- Carries a servo motor's rating data and serial number for the motor's whole life.
- Goes on one flat side of the moulded motor body. The flat is 43 mm along the shaft and about 29 mm across, with rounded edges.
- The surface may reach roughly 110 °C, and sees oil and splashed water.
- It must not stand more than 0.5 mm off the surface, since motors are mounted close together.
- 100,000 a year, applied after the final test.

Serial numbers are known only after the test, so a printed film label suits better than lettering in the mould. I use self-adhesive PET, 0.2 mm thick in all, because paper would not last in oil. The adhesive must be a grade for 110 °C.

The label is 20 mm across and 28 mm along the shaft. On a flat of 29 x 43 mm it stays clear of the rounded edges, where film starts to peel, and leaves some room for placing it. Its corners have a 1 mm radius, since a sharp corner lifts first. A steel-rule die cuts this outline from the printed roll.

The model, in build123d:

```python
"""Rating label."""

from build123d import *

LABEL_W = 20
LABEL_H = 28
LABEL_R = 1
LABEL_T = 0.2


def outline(corners, plane=Plane.XY):
    """A sketch from corners (x, y) or (x, y, radius)."""
    with BuildSketch(plane) as sketch:
        with BuildLine():
            Polyline(*[c[:2] for c in corners], close=True)
        make_face()
        for x, y, radius in (c for c in corners if len(c) > 2):
            fillet(sketch.vertices().sort_by_distance((x, y, 0))[0], radius)
    return sketch.sketch


def box_corners(width, height, *size):
    return [(sx * width / 2, sy * height / 2, *size) for sx, sy in ((1, -1), (1, 1), (-1, 1), (-1, -1))]


with BuildPart() as label:
    extrude(outline(box_corners(LABEL_W, LABEL_H, LABEL_R)), LABEL_T)

result = label.part
```
